An air lance runs along a robot's forearm, and this is its tip. It blows chips off the work at 6 bar, and people will unscrew it often. Measure from the front face of the steel sleeve that it screws into: 28 mm across, G1/2 thread inside, 18 mm of it, made up with thread sealant. Air arrives through a 14.9 mm pipe.

The jet should leave at least 160 mm ahead of that face. The robot's wrist works right beside it. Its centre is 58 mm ahead of the face and 114 mm to the side of the lance's axis, and the tool flange sweeps a ball of 90.5 mm radius round that centre. Leave at least 5 mm there. Sixty a year.

The wrist leaves 114 − 90.5 = 23.5 mm beside the lance's axis, less 5 for safety. I make the body 32 mm across, which passes the flange by 7.5 mm. If it were smooth and round all along, a bare hand couldn't be relied on to break the sealant's hold. So it has two spanner flats, 27 mm across, milled from 5 mm ahead of the sleeve. They are 14 mm long, as the spanner's jaw is some 12 mm thick. The sleeve is round, and is held with a pipe wrench meanwhile, or it may unscrew from the air pipe instead.

It is turned from C360 brass bar. Brass cuts cleanly and does not seize in a steel thread that is opened often.

The jet leaves 181 mm ahead of the sleeve. The last 95 mm taper from 26 to 19 mm, so the tip reaches into the work more easily. That length is drilled from both ends: 14 mm from the rear, then 11 mm from the tip. The two meet 96 mm ahead of the face, so neither drill goes the whole way.

A 3 mm relief behind the thread lets the shoulder seat on the sleeve. The wall there is 2.1 mm, and 6 bar stresses it to only 0.6 × 14 / 4.2 = 2 MPa.

The model, in build123d:

```python
"""Nozzle. z runs along the lance toward the tip; the sleeve's front face is at z = 414."""

import math
from build123d import *

PITCH = {2: 0.4, 3: 0.5, 4: 0.7, 5: 0.8, 6: 1, 8: 1.25, 10: 1.5, 12: 1.75}  # ISO coarse
BELOW = (Align.CENTER, Align.CENTER, Align.MAX)


def pitch_of(holes):
    return holes.fine or PITCH[holes.d]


def drill(*patterns):
    for holes in patterns:
        with Locations(*[holes.plane.location * Pos(x, y) for x, y in holes.points]):
            Cylinder(holes.d / 2, holes.depth, align=BELOW, mode=Mode.SUBTRACT)
            if holes.kind == "tapped":  # the drill goes three pitches past the thread
                Cylinder(round(holes.d - pitch_of(holes), 1) / 2, holes.depth + 3 * pitch_of(holes), align=BELOW, mode=Mode.SUBTRACT)
            if holes.recess:
                Cylinder(holes.recess[0] / 2, holes.recess[1], align=BELOW, mode=Mode.SUBTRACT)
            if holes.sink:
                Cone(holes.d / 2, holes.sink / 2, (holes.sink - holes.d) / 2, align=BELOW, mode=Mode.SUBTRACT)


def chamfered(profile):
    """The corners of a turned profile, (r, z); a third number is a chamfer on that corner."""
    points = []
    for before, corner, after in zip([profile[-1], *profile], profile, [*profile[1:], profile[0]]):
        for other in (before, after) if len(corner) == 3 else ():
            share = corner[2] / math.dist(corner[:2], other[:2])
            points.append(tuple(a + (b - a) * share for a, b in zip(corner[:2], other)))
        if len(corner) == 2:
            points.append(corner)
    return points


def outline(plane, points, radius=0):
    """A polygon on a plane, with rounded corners."""
    turn = sum(a[0] * b[1] - a[1] * b[0] for a, b in zip(points, [*points[1:], points[0]]))
    with BuildSketch(plane) as sketch:
        Polygon(*(points if turn > 0 else points[::-1]), align=None)
        if radius:
            fillet(sketch.vertices(), radius)
    return sketch.sketch


def spin(profile, plane=Plane.XY, mode=Mode.ADD):
    """Revolves a profile about the normal of a plane."""
    section = Plane(plane.origin, x_dir=plane.x_dir, z_dir=-plane.y_dir)
    revolve(outline(section, chamfered(profile)), Axis(plane.origin, plane.z_dir), mode=mode)


def turned(profile, *patterns):
    with BuildPart() as piece:
        spin(profile)
        drill(*patterns)
    return piece.part


G_HALF = 20.955
G_HALF_LENGTH = 14
SLEEVE_FRONT = 414
NOZZLE_D, NOZZLE_STEP, NOZZLE_TIP, NOZZLE_CONE = 32, 500, 595, (26, 19)
NOZZLE_BORES, NOZZLE_THROAT = (14, 11), 510
THREAD_RELIEF = (18.2, 3)  # diameter, width
FLATS, FLATS_START, FLATS_LENGTH = 27, SLEEVE_FRONT + 5, 14  # for a spanner: the size across them, and where they lie
NOZZLE_REAR = SLEEVE_FRONT - G_HALF_LENGTH
NOZZLE_PROFILE = [(NOZZLE_BORES[0] / 2, NOZZLE_REAR), (G_HALF / 2, NOZZLE_REAR, 1.2), (G_HALF / 2, SLEEVE_FRONT - THREAD_RELIEF[1]), (THREAD_RELIEF[0] / 2, SLEEVE_FRONT - THREAD_RELIEF[1]),
                  (THREAD_RELIEF[0] / 2, SLEEVE_FRONT), (NOZZLE_D / 2, SLEEVE_FRONT, 2), (NOZZLE_D / 2, NOZZLE_STEP, 2), (NOZZLE_CONE[0] / 2, NOZZLE_STEP), (NOZZLE_CONE[1] / 2, NOZZLE_TIP, 1),
                  (NOZZLE_BORES[1] / 2, NOZZLE_TIP), (NOZZLE_BORES[1] / 2, NOZZLE_THROAT + 0.9), (NOZZLE_BORES[0] / 2, NOZZLE_THROAT)]

def make_nozzle():
    with BuildPart() as nozzle:
        add(turned(NOZZLE_PROFILE))
        with Locations(*[(0, side * (FLATS + NOZZLE_D) / 2, FLATS_START) for side in (1, -1)]):
            Box(NOZZLE_D, NOZZLE_D, FLATS_LENGTH, align=(Align.CENTER, Align.CENTER, Align.MIN), mode=Mode.SUBTRACT)
    return nozzle.part


result = make_nozzle()
```
